Three motor leads of 1.7 mm and one aerial cable of 1.1 mm pass from a drone's nylon frame through an anodised aluminium hinge bracket. Each time the arm folds they slide by about 10 mm, and the bracket's edge would cut them. Design a liner for that hole. Datum: the bracket's inner face, which lies against the frame; z points outward through the bracket. The bracket's hole is 6 mm in diameter and 3.5 mm long. The frame's hole, in line with it, is 7 mm in diameter and more than 5 mm deep. The liner goes into the bracket from the inner face before the bracket is mounted, and must not work its way outward. Side load is only that of the wires. Each aircraft has two, so 400 a year.

Acetal is slippery, cuts cleanly and needs no grease, so the bush is turned from acetal rod in one chucking.

The bore is 5 mm. Three 1.7 mm leads in a triangle span 3.7 mm, and the aerial cable fits beside them. The outside is 6.06 mm, a 0.06 mm press in the bracket's hole, which leaves a wall of about 0.5 mm. It runs the full 3.5 mm, so no aluminium edge is exposed.

A 3 mm long collar, 6.7 mm across, lies in the frame's hole with 0.15 mm of clearance all round. Its shoulder rests on the bracket's inner face and stops the bush from moving outward, while the collar also lines the step between the two parts. The outer mouth has a 0.3 mm chamfer, where the leads turn toward the arm. The inner mouth is left square and should be deburred.

The model, in build123d:

```python
"""Wire bush."""

from functools import cache
from build123d import *

PRESS = 0.02
WIRE_HOLE = 7
BRACKET_BACK = -13
BRACKET_FLOOR = -9.5
BUSH_D = 6
BUSH_BORE = 5
BUSH_MOUTH = 0.3


def poly(*points):
    """A polygon; a third number rounds that corner."""
    if sum(a[0] * b[1] - a[1] * b[0] for a, b in zip(points, points[1:] + points[:1])) < 0:
        points = points[::-1]
    with BuildSketch() as sketch:
        Polygon(*[p[:2] for p in points], align=None)
        for p in points:
            if len(p) > 2 and p[2]:
                fillet(sketch.vertices().sort_by_distance((p[0], p[1], 0))[0], p[2])
    return sketch.sketch


def spin(*profile, on=Location(), mode=Mode.ADD):
    """Revolves a profile of (radius, z) about z."""
    return revolve(poly(*profile).moved(on * Plane.XZ.location), Axis.Z.located(on), mode=mode)


@cache
def make_wire_bush():
    """Pressed into the front bracket's wire hole; its collar lies in the frame's."""
    r, bore, wall = (BUSH_D + 3 * PRESS) / 2, BUSH_BORE / 2, BRACKET_FLOOR - BRACKET_BACK
    with BuildPart() as bush:
        spin((bore, -3), (WIRE_HOLE / 2 - 0.15, -3), (WIRE_HOLE / 2 - 0.15, 0), (r, 0), (r, wall), (bore + BUSH_MOUTH, wall), (bore, wall - BUSH_MOUTH))
    return bush.part


result = make_wire_bush()
```
